Three UV-C tubes stand round the neck of a disinfection robot, 120 degrees apart, each behind its own slot. Behind each tube we need a mirror that throws its light out through the slot. Distances are from the neck's axis, in mm.

- Tube: 26 diameter, centre at 53.
- Slot: 56 wide, in a round shell of 70.5 inside radius.
- A mist duct, 40 outside, runs up the axis. Wires run in the three corners between neighbouring mirrors.
- End discs are 393 apart. At each end a lamp holder, 30 across, sits at 53 on a threaded nipple, 12 diameter with flats 10.5 apart, which passes through a hole with matching flats in the disc and is tightened with a nut.
- No other fixings are available on the discs.
- Wavelength 254 nm, with some warmth from the tubes.
- Three in each robot, 600 a year.

Aluminium is one of the few common metals that reflect 254 nm well, so the mirror is 0.8 mm 1050-H14 mirror sheet. It is laser-cut and bent under its protective film, on 1.5 mm radii.

The section is a shallow trough. Its back stands 29 mm from the axis, 9 mm clear of the duct and about 10 mm behind the glass. The sides flare to 29 mm either side of the middle, 63 mm from the axis. That puts their edges just behind those of the slot and about 1 mm inside the shell, so little light gets past them into the neck.

For fixing, the back has a flange at each end, 393 mm apart over the outside. Each has a 12.4 mm hole with flats 10.9 mm apart, and the lamp holder clamps it to the disc. No extra screws are needed, and the flats keep the holder from turning.

The flanges are 26 mm wide on a 34 mm back, and the trough stops 4 mm short of each end, so the bends don't run into each other. Some light does leak through these 4 mm gaps into the corners, and 254 nm makes common plastics brittle. Between the discs, the wires and the polypropylene duct therefore need a wrap of aluminium tape.

CAD program (FreeCAD, mm):

```python
"""Neck reflector. One side of the three-sided spine; the lamp holders clamp its two end flanges."""

import math

import FreeCAD as App
import Part
from FreeCAD import Vector

NIPPLE_D = 12
NIPPLE_FLATS = 10.5
NECK_TUBE_R = 53
MIRROR_T = 0.8
SPINE_L = 393
SPINE_R, SPINE_BACK, SPINE_LIP = 29, 17, (29, 63)


def outline(points):
    """A polygon; a third number rounds that corner."""
    arcs, ends = [], []
    for a, p, b in zip([points[-1], *points[:-1]], points, [*points[1:], points[0]]):
        corner = Vector(p[0], p[1], 0)
        if len(p) > 2:
            u = (Vector(a[0], a[1], 0) - corner).normalize()
            v = (Vector(b[0], b[1], 0) - corner).normalize()
            angle = u.getAngle(v) / 2
            start = corner + u * (p[2] / math.tan(angle))
            end = corner + v * (p[2] / math.tan(angle))
            middle = corner + (u + v).normalize() * (p[2] / math.sin(angle) - p[2])
            arcs.append([Part.Arc(start, middle, end).toShape()])
            ends.append((start, end))
        else:
            arcs.append([])
            ends.append((corner, corner))
    edges = []
    for arc, here, following in zip(arcs, ends, [*ends[1:], ends[0]]):
        edges += [*arc, Part.LineSegment(here[1], following[0]).toShape()]
    return Part.Face(Part.Wire(edges))


def inset(points, depth):
    """The open line that runs at this depth to the left of the given one, with its radii to suit."""
    ways = [Vector(b[0] - a[0], b[1] - a[1], 0).normalize() for a, b in zip(points, points[1:])]
    line = []
    for p, u, v in zip(points, [ways[0], *ways], [*ways, ways[-1]]):
        step = Vector(-u.y - v.y, u.x + v.x, 0) * (depth / (1 + u.dot(v)))
        radius = [p[2] - depth * (1 if u.cross(v).z > 0 else -1)] if len(p) > 2 else []
        line.append((p[0] + step.x, p[1] + step.y, *[r for r in radius if r > 0.01]))
    return line


def strip(points, t, r):
    """The section of a bent sheet that lies to the left of the line, with this inside radius."""
    turns = [(b[0] - a[0]) * (c[1] - b[1]) - (b[1] - a[1]) * (c[0] - b[0]) for a, b, c in zip(points, points[1:], points[2:])]
    face = [points[0], *[(*p, r + t * (turn > 0)) for p, turn in zip(points[1:], turns)], points[-1]]
    return outline([*face, *reversed(inset(face, t))])


def nipple_holes(places, length):
    """Holes with two flats, which keep a lamp holder from turning."""
    width = NIPPLE_FLATS + 0.4
    hole = Part.makeCylinder(NIPPLE_D / 2 + 0.2, length).common(
        Part.makeBox(width, 2 * NIPPLE_D, length, Vector(-width / 2, -NIPPLE_D, 0)))
    return [hole.translated(place) for place in places]


half = SPINE_L / 2

spine = strip([(SPINE_LIP[0], -SPINE_LIP[1]), (SPINE_BACK, -SPINE_R), (-SPINE_BACK, -SPINE_R), (-SPINE_LIP[0], -SPINE_LIP[1])], MIRROR_T, 1.5)
spine = spine.translated(Vector(0, 0, 4 - half)).extrude(Vector(0, 0, 2 * (half - 4)))

flanges = strip([(-NECK_TUBE_R - 15, -half), (-SPINE_R, -half), (-SPINE_R, half), (-NECK_TUBE_R - 15, half)], MIRROR_T, 1.5)
flanges = flanges.rotated(Vector(0, 0, 0), Vector(1, 1, 1), 120)  # from XY to YZ
flanges = flanges.translated(Vector(4 - SPINE_BACK, 0, 0)).extrude(Vector(2 * (SPINE_BACK - 4), 0, 0))

part = spine.fuse(flanges).removeSplitter()
for hole in nipple_holes([Vector(0, -NECK_TUBE_R, -half)], SPINE_L):
    part = part.cut(hole)

result = part
Part.show(result)
```
